- Shell of a fusible switch that hangs on a busway; it carries every other part. IP20; 3,000 a year.
- x runs forward from its back, y from mid-width toward the handle, z up from the door's bottom, in mm.
- Busway face: x -5. Opening (y,z): (-27,329) to (77,428), one corner cut 28. Polarising finger 12.5 wide at (78,424).
- M5 screws (y,z): switch base (88,383), (-47,383), (43,245), (-56,245); fuse base y 70.5/-29.5, z 126.5, or 177.5/205.5 for shorter fuses; others (20.5,293), (-16.5,441), (78,442). Earth stab: (-72.5,462/448).
- Both sides (x,z): hooks (12.5,462/425.5). Handle side: bush 17 at (51,339), stud 9 at (41,403), clamp pins 5 at (49,289), (17,287.5), M4 at (72,205/188).
- Door inside: y -109/110, z 1.5/478.5, x 116.5; hinge axis x 102, y -110; slots 26 x 2 at z 77/240/403.
- End walls: outer faces z 3/477.
- Load: 248 N on one hook, 30 behind the back.

Back and sides are one folded sheet of 1.5 mm DC01, open at both ends for the end walls. At 3,000 a year a laser-cut blank needs no blanking die; only the raised forms are pressed.

- **Hook load.** 248 N acts 42.5 mm from rivets 36.5 mm apart: 289 N sideways and 124 N down, 314 N together. On 5 x 1.5 mm of sheet that is 42 MPa.
- **Standing on the busway.** The window's rim and two bumps below it all rise 5 mm, so the box rests on three places and the screw collars stay 3 mm clear.
- **Threads.** Bare sheet gives an M5 screw under two turns. Collars drawn 2 mm outward give 3.5 mm, over four turns, without loose nuts.
- **Hinges.** Three 25 mm tabs of the same sheet are curled through the door's slots, so there are no separate hinges to buy or fit.
- **Door guides.** Three small ribs on the hinge side stand 1.2 mm proud and leave the door's flange 0.3 mm, which centres it.

The model, in FreeCAD:

```python
"""Body, lying on its back: the model's X, Y and Z are the brief's y, z and x. Small letters in the comments are the brief's."""

import FreeCAD as App
import Part
from FreeCAD import Vector
import math

SHEET = 1.5
WIDTH, HEIGHT, DEPTH, CORNER_R = 215, 474, 116.5, 3
DOOR_GAP = 1.5
SIDE, BOTTOM = WIDTH / 2, DOOR_GAP + SHEET
TOP, MIDDLE = BOTTOM + HEIGHT, BOTTOM + HEIGHT / 2
WINDOW = [(-27, 329), (77, 329), (77, 400), (49, 428), (-27, 428)]  # fits the busway's plug-in opening
WINDOW_R, RIM_H, RIM_NOTCH = 16, 5, (9, 16, 3)  # notch: y, width, depth
BUMPS, BUMP_L, BUMP_W, BUMP_H = [(82, 308), (-38, 308)], 28, 18, 5
SIDE_WINDOW = (59.5, 63.5, 386, 391)
CENTRE = 20.5  # y of the middle pole
BASE_SCREWS = [(CENTRE + 67.5, 383), (CENTRE - 67.5, 383), (43, 245), (-56, 245)]
LOAD_SCREWS = [(CENTRE + y, 126.5) for y in (50, -50)]
SPARE_HOLES = [(y, z) for y, _ in LOAD_SCREWS for z in (177.5, 205.5)]  # load base for shorter fuses
LINER_SCREW, EARTH_SCREW, FINGER_SCREW = (CENTRE, 293), (-16.5, 441), (78, 442)
COLLARS = [*BASE_SCREWS, *LOAD_SCREWS, *SPARE_HOLES, LINER_SCREW, EARTH_SCREW, FINGER_SCREW]
M5 = 5
COLLAR_D = 7.5
COLLAR_H = 2
FINGER_SLOT, FINGER_HOLE = (FINGER_SCREW[0], 428.5, 16, 13), (FINGER_SCREW[0], 452.5, 6)
HINGE_AXIS, HINGE_R, HINGE_W, HINGE_WRAP = (102, -110), 6, 25, 205
HINGE_ZS = [MIDDLE + 163 * i for i in (-1, 0, 1)]
HINGE_ROOT_R = -HINGE_AXIS[1] - SIDE + SHEET / 2
HINGE_ROOT = HINGE_AXIS[0] - HINGE_R - HINGE_ROOT_R
RIB_ZS, RIB_X, RIB_R = (100, 204, 381.5), 96, 2.5
RIVET_D, HOOK_RIVETS = 5, [(12.5, 462), (12.5, 425.5)]
STAB_RIVETS = [(-72.5, 462), (-72.5, 448)]
PIVOT = Vector(51, 339, 0)
BUSH_D = 17
PLATE_SCREWS = [(72, 205), (72, 188)]
STUD = Vector(41, 403, 0)
STUD_BEARING = 9
CLAMP = Vector(49, 289, 0)
CLAMP_GUIDE = Vector(17, 287.5, 0)
PIN_TAIL_D = 5
X, Y, Z = Vector(1, 0, 0), Vector(0, 1, 0), Vector(0, 0, 1)


def window(grown=0):
    """Face of the window with its rounded corners, at Z = 0."""
    corners = [Vector(x, y, 0) for x, y in WINDOW]
    r = WINDOW_R + grown
    arcs = []
    for i, corner in enumerate(corners):
        before = (corner - corners[i - 1]).normalize()
        after = (corners[(i + 1) % len(corners)] - corner).normalize()
        centre = corner + (after - before) * (WINDOW_R / before.cross(after).Length)
        n1, n2 = before.cross(Z), after.cross(Z)  # outward
        arcs.append((centre + n1 * r, centre + (n1 + n2).normalize() * r, centre + n2 * r))
    edges = []
    for i, arc in enumerate(arcs):
        edges.append(Part.Arc(*arc).toShape())
        edges.append(Part.LineSegment(arc[2], arcs[(i + 1) % len(arcs)][0]).toShape())
    return Part.Face(Part.Wire(edges))


def body_skin(inset, collar_d):
    """What the body's outside (inset 0) or inside (inset SHEET) encloses."""
    skin = Part.makeBox(WIDTH - 2 * inset, HEIGHT, DEPTH - inset, Vector(inset - SIDE, BOTTOM, inset))
    corners = [e for e in skin.Edges
               if abs(e.Length - HEIGHT) < 0.01 and abs(e.CenterOfMass.z - inset) < 0.01]
    skin = skin.makeFillet(CORNER_R + SHEET - inset, corners)

    rim = window(SHEET - inset).translated(Vector(0, 0, -RIM_H - inset))
    skin = skin.fuse(rim.extrude(Vector(0, 0, RIM_H + 2 * inset))).removeSplitter()
    rim_edges = [e for e in skin.Edges
                 if all(abs(v.Z - inset) < 0.01 and BOTTOM + 1 < v.Y < TOP - 1 for v in e.Vertexes)]
    skin = skin.makeFillet(SHEET + inset, rim_edges)

    pieces = [Part.makeCylinder(collar_d / 2, COLLAR_H + 2 * inset, Vector(y, z, -COLLAR_H - inset))
              for y, z in COLLARS]
    dome_r = (BUMP_W ** 2 / 4 + BUMP_H ** 2) / (2 * BUMP_H)
    length = BUMP_L - BUMP_W
    for y, z in BUMPS:
        low = Vector(y, z - length / 2, dome_r - BUMP_H)
        high = low + Y * length
        pieces += [
            Part.makeCylinder(dome_r - inset, length, low, Y),
            Part.makeSphere(dome_r - inset, low, Y, -90, 0, 360),
            Part.makeSphere(dome_r - inset, high, Y, 0, 90, 360),
        ]
    rib_r = RIB_R + SHEET - inset
    for z in RIB_ZS:  # they centre the door's flange
        foot = Vector(-SIDE + RIB_R + 0.3, z, RIB_X)
        pieces += [
            Part.makeSphere(rib_r, foot, Z, -90, 0, 360),
            Part.makeCylinder(rib_r, DEPTH - RIB_X, foot),
        ]
    return skin.multiFuse(pieces).removeSplitter()


def hinge_tab(curled):
    """Section of a hinge tab, at Y = 0."""
    root = Vector(HINGE_AXIS[1], 0, HINGE_ROOT)
    axis = Vector(HINGE_AXIS[1], 0, HINGE_AXIS[0])

    def polar(centre, r, angle):
        a = math.radians(angle)
        return centre + Vector(r * math.cos(a), 0, r * math.sin(a))

    def arc(centre, r, start, end):
        return Part.Arc(*[polar(centre, r, a) for a in (start, (start + end) / 2, end)]).toShape()

    edges, feet, tips = [], [], []
    for side in (SHEET / 2, -SHEET / 2):
        edges.append(arc(root, HINGE_ROOT_R + side, 0, 90))
        feet.append(polar(root, HINGE_ROOT_R + side, 0))
        if curled:
            edges.append(arc(axis, HINGE_R - side, -90, -90 - HINGE_WRAP))
            tips.append(polar(axis, HINGE_R - side, -90 - HINGE_WRAP))
        else:
            bend_end = polar(root, HINGE_ROOT_R + side, 90)
            tips.append(bend_end - X * (HINGE_R * math.radians(HINGE_WRAP)))
            edges.append(Part.LineSegment(bend_end, tips[-1]).toShape())
    edges += [Part.LineSegment(*feet).toShape(), Part.LineSegment(*tips).toShape()]
    return Part.Face(Part.Wire(Part.sortEdges(edges)[0]))


def side_holes(hand):
    """(x, z, d) of the holes in the handle side (+1) or the hinge side (-1)."""
    holes = [(x, z, RIVET_D + 0.1) for x, z in HOOK_RIVETS]
    if hand > 0:
        holes += [(PIVOT.x, PIVOT.y, BUSH_D + 0.2), (STUD.x, STUD.y, STUD_BEARING + 0.4)]
        holes += [(p.x, p.y, PIN_TAIL_D + 0.1) for p in (CLAMP, CLAMP_GUIDE)] + [(x, z, 4.5) for x, z in PLATE_SCREWS]
    return holes


curled = True

body = body_skin(0, COLLAR_D).cut(body_skin(SHEET, M5))

y, z, w, h = FINGER_SLOT
cuts = [Part.makeBox(w, h, SHEET, Vector(y - w / 2, z - h / 2, 0))]
cuts.append(Part.makeCylinder(FINGER_HOLE[2] / 2, SHEET, Vector(FINGER_HOLE[0], FINGER_HOLE[1], 0)))
cuts += [Part.makeCylinder(RIVET_D / 2 + 0.05, SHEET, Vector(y, z, 0)) for y, z in STAB_RIVETS]

# room for the door's corner
cuts.append(Part.makeBox(10, HEIGHT, 2, Vector(-SIDE - 5, BOTTOM, DEPTH - 1)))
cuts.append(Part.makeBox(RIM_NOTCH[1], 10, RIM_NOTCH[2],
                         Vector(RIM_NOTCH[0] - RIM_NOTCH[1] / 2, WINDOW[0][1] - 5, -RIM_H)))

for hand in (1, -1):
    for x, z, d in side_holes(hand):
        cuts.append(Part.makeCylinder(d / 2, SHEET, Vector(hand * SIDE, z, x), X * -hand))
x0, x1, z0, z1 = SIDE_WINDOW
cuts.append(Part.makeBox(SHEET, z1 - z0, x1 - x0, Vector(SIDE - SHEET, z0, x0)))
for z in HINGE_ZS:
    cuts.append(Part.makeBox(SHEET, HINGE_W + 2 * SHEET, DEPTH - HINGE_ROOT,
                             Vector(-SIDE, z - HINGE_W / 2 - SHEET, HINGE_ROOT)))
body = body.cut(cuts)

tab = hinge_tab(curled).extrude(Vector(0, HINGE_W, 0))
body = body.multiFuse([tab.translated(Vector(0, z - HINGE_W / 2, 0)) for z in HINGE_ZS])

result = body.removeSplitter()
Part.show(result)
```
